The steel backbone of a robot's upper body ends at the waist in this part. From above, a 25 mm square tube with 2 mm walls stands on it, leaning back 7 degrees. A 20 mm square bar hangs under it on the same centre, and plugs into the mast. Both are joined to it for good. Below lies a 12 mm plastic collar that carries the outer shells. The collar has a 32 mm square eye round the bar, and countersunk M5 x 20 screws come up through it, 27 mm ahead and behind and 18 mm to either side of the centre. A cable slot in the collar starts nearly 49 mm behind the centre. With a person leaning on the trays, 150 N m pass from tube to bar and 500 N press on the collar. Needed: 400 a year.

Tube and bar nearly line up, so the plate mostly passes the moment straight through. Each tube wall brings 150 / 0.023 = 6.5 kN, and its middle lies 1.5 mm outside the bar's face. That bends the plate with about 10 N m; over 25 mm of width, 6 mm of thickness keeps it near 65 MPa.

Six millimetres also give the M5 screws a full thread: 20 mm less the 12 mm collar leaves 8, so they pass right through. The threads are cut after welding, which would otherwise distort them.

The outline is 70 x 54 mm, 8 to 9 mm beyond the screws' centres, with corners of radius 8. It ends 35 mm behind the centre, short of the cable slot. On the collar it bears on some 2600 mm², so 500 N press with only 0.2 MPa. It is laser-cut from S235 for welding.

CAD program (build123d, mm):

```python
"""Spine flange. x points forward and z up; the origin lies level with the underside, 21.3 mm ahead of the plate's centre."""

import math
from build123d import *

ARM_LEAN = 20
SLEEVE_X = -19
SLEEVE_Z = 1145
SHOULDER_Z = 1220
SHOULDER_X = SLEEVE_X - (SHOULDER_Z - SLEEVE_Z) * math.tan(math.radians(ARM_LEAN))
BOX_TUBE = 25
SPINE_X = SHOULDER_X + BOX_TUBE
FLANGE_SIZE = (70, 54)
FLANGE_T = 6
FLANGE_CORNER = 8
COLLAR_SCREWS = [(SPINE_X + u * 27, v * 18) for u in (1, -1) for v in (1, -1)]
FLANGE_THREADS = [(5, COLLAR_SCREWS)]


def spine_flange_outline():
    with BuildSketch() as outline:
        with Locations((SPINE_X, 0)):
            RectangleRounded(*FLANGE_SIZE, FLANGE_CORNER)
    return outline.sketch


outline = spine_flange_outline()
thickness = FLANGE_T
threads = FLANGE_THREADS

with BuildPart() as part:
    with BuildSketch():
        add(outline)
        for d, places in threads:
            with Locations(*places):
                Circle(d / 2, mode=Mode.SUBTRACT)
    extrude(amount=thickness)

result = part.part
```
